- The moving disc of a helium valve in a refrigerator. It closes upward against a flat plastic seat. Depths are measured down from that seat.
- Seat: a 7 mm throat in a flat face about 13 mm across.
- Stem: a hardened 4 mm pin through the throat, ending at 6 mm depth. It pushes the disc open by up to 1.5 mm and must never come loose.
- Spring: 10 mm outside, 8 mm inside. It stands on the pocket's floor at 14 mm depth and is 10 mm long with the valve shut.
- Pocket: 14 mm bore. All the gas flows up past the disc, then through the throat round the stem.
- Closing force: 15 bar on the throat gives 58 N, and the spring adds 18 N.
- Dry helium at room temperature, 72 strokes a minute.
- Two per refrigerator, 1,000 a year.

A spring 10 mm long on a floor at 14 mm ends 4 mm below the seat, so the disc is 4 mm thick there. A boss of 7.6 mm goes on down inside the spring and keeps it central.

The sealing face is 10 mm across. Over a 7 mm throat that makes a land 1.5 mm wide, on which 76 N presses with 1.9 MPa. A short chamfer widens the disc to 11 mm, which gives the spring its shoulder. In the 14 mm pocket this leaves 59 mm² for gas. The throat passes only 26 mm² beside the stem, so the disc doesn't throttle the flow.

The stem is pressed in. The bore is 3.98 mm, 0.02 mm under the pin, and runs the full 6 mm through disc and boss. This grip has to carry the 76 N each time the valve opens.

I turn it from 303 stainless, which cuts cleanly. Face and bore are made in one chucking, because a face out of square with the stem would leak.

The model, in build123d:

```python
"""Valve poppet."""

from build123d import *

EDGE_BREAK = 0.4  # chamfer on the turned edges that a hand meets
STEM_D = 4


def turned(*profile, broken=()):
    """A body of revolution about z, from (diameter, z) corners, of which the broken ones are chamfered."""
    with BuildPart() as body:
        with BuildSketch(Plane.XZ) as section:
            Polygon(*[(d / 2, z) for d, z in profile], align=None)
            for d, z in broken:
                chamfer(section.vertices().sort_by_distance((d / 2, z, 0))[0], EDGE_BREAK)
        revolve(axis=Axis.Z)
    return body.part


bore = STEM_D - 0.02

result = turned((bore, -6), (7.6, -6), (7.6, -4), (11, -4), (11, -0.5), (10, 0), (bore, 0))
```
